Background: a welding gantry runs on a profile rail and is driven along a rack. Both sit on this piece, which tops one 1,920 mm length of bed; three lengths butt together.

Positions are from the rail's centreline, outward positive, and from the rail's seat.

- Below: a 150 mm square steel tube, from −88 to +62 mm.
- Rail: 28 mm wide, M8 screws every 80 mm, needing 18 mm of thread.
- Rack: its back at +47, M6 screws at +55 every 120 mm, on the same level as the rail.
- Rail and rack must be parallel, and screw pitches must run on across the joints.
- Sheet cover: against a face at −68, with seven M6 screws 274.3 mm apart, 15 mm below the seat.
- Loads: 4.5 kN down from a guide block; 5.4 kN along the rack and 2 kN pushing it toward the rail.
- Largest mill: 2 m.
- 360 a year.

Parallel seats decide the process. Welding would pull a finished strip out of true, so flat S235 bar is sawn, welded to its tube, and only then milled.

One rib, 33 mm wide and 4 mm high, stands between rail and rack. Its sides are the stops for both, and they are cut in the same setting as the seats. The rack's 2 kN side force presses it against the rib, so the M6 screws don't have to locate it.

The strip is 130 mm wide, from the cover's face to the tube's outer side, and 30 mm thick under the seats. The M8 core holes go 21 mm deep, which leaves 9 mm below them. The 24 rail holes start half a pitch from each end, and so do the 16 rack holes, so both rows run on across a joint. Holes are tapped in a jig that lies against the rib.

CAD program (CadQuery, mm):

```python
"""Rail strip. Milled on its welded length of bed. Z = 0 is the seat of rail and rack, which lie against the two sides of one rib. The rail's centreline is at X = 200, and X grows outward."""

import math
import cadquery as cq

PITCH = {3: 0.5, 4: 0.7, 5: 0.8, 6: 1, 8: 1.25, 10: 1.5, 12: 1.75, 16: 2}


def spaced(count, pitch):
    return [(k - (count - 1) / 2) * pitch for k in range(count)]


BED_L = 5760
BED_X = 187
BED_TUBE = 150
SECTIONS = 3  # each bed is welded and milled in lengths that fit the table of the gantry mill
SECTION_L = BED_L // SECTIONS
STRIP_W, STRIP_T, RIB_H = 130, 30, 4
BED_EDGE = BED_X + BED_TUBE / 2
RAIL_X = 200
RAIL_W = 28
RAIL_PITCH, RACK_PITCH = 80, 120  # of their screws
RACK_X = 247
RACK_SCREW_X = 8
COVER_COUNT = 7
COVER_L = BED_L / COVER_COUNT


def tapped(body, plane, places, m, depth):
    """A blind thread, and the core hole that runs on under it."""
    core = round(m - PITCH[m], 1)
    return (
        body.copyWorkplane(cq.Workplane(plane))
        .pushPoints(places)
        .cboreHole(core, m, depth, depth + math.ceil(2 * PITCH[m]))
    )


SEAT = cq.Plane.XY()
INNER_SIDE = cq.Plane(origin=(BED_EDGE - STRIP_W, 0, -STRIP_T / 2), xDir=(0, 1, 0), normal=(-1, 0, 0))

strip = cq.Workplane("XY", origin=(BED_EDGE - STRIP_W, 0, -STRIP_T)).box(
    STRIP_W, SECTION_L, STRIP_T, centered=(False, True, False)
)
rib = cq.Workplane("XY", origin=(RAIL_X + RAIL_W / 2, 0, 0)).box(
    RACK_X - RAIL_X - RAIL_W / 2, SECTION_L, RIB_H, centered=(False, True, False)
)
part = strip.union(rib)

part = tapped(part, SEAT, [(RAIL_X, y) for y in spaced(SECTION_L // RAIL_PITCH, RAIL_PITCH)], 8, 18)
part = tapped(part, SEAT, [(RACK_X + RACK_SCREW_X, y) for y in spaced(SECTION_L // RACK_PITCH, RACK_PITCH)], 6, 15)
part = tapped(part, INNER_SIDE, [(y, 0) for y in spaced(COVER_COUNT, COVER_L / SECTIONS)], 6, 14)

result = part
```
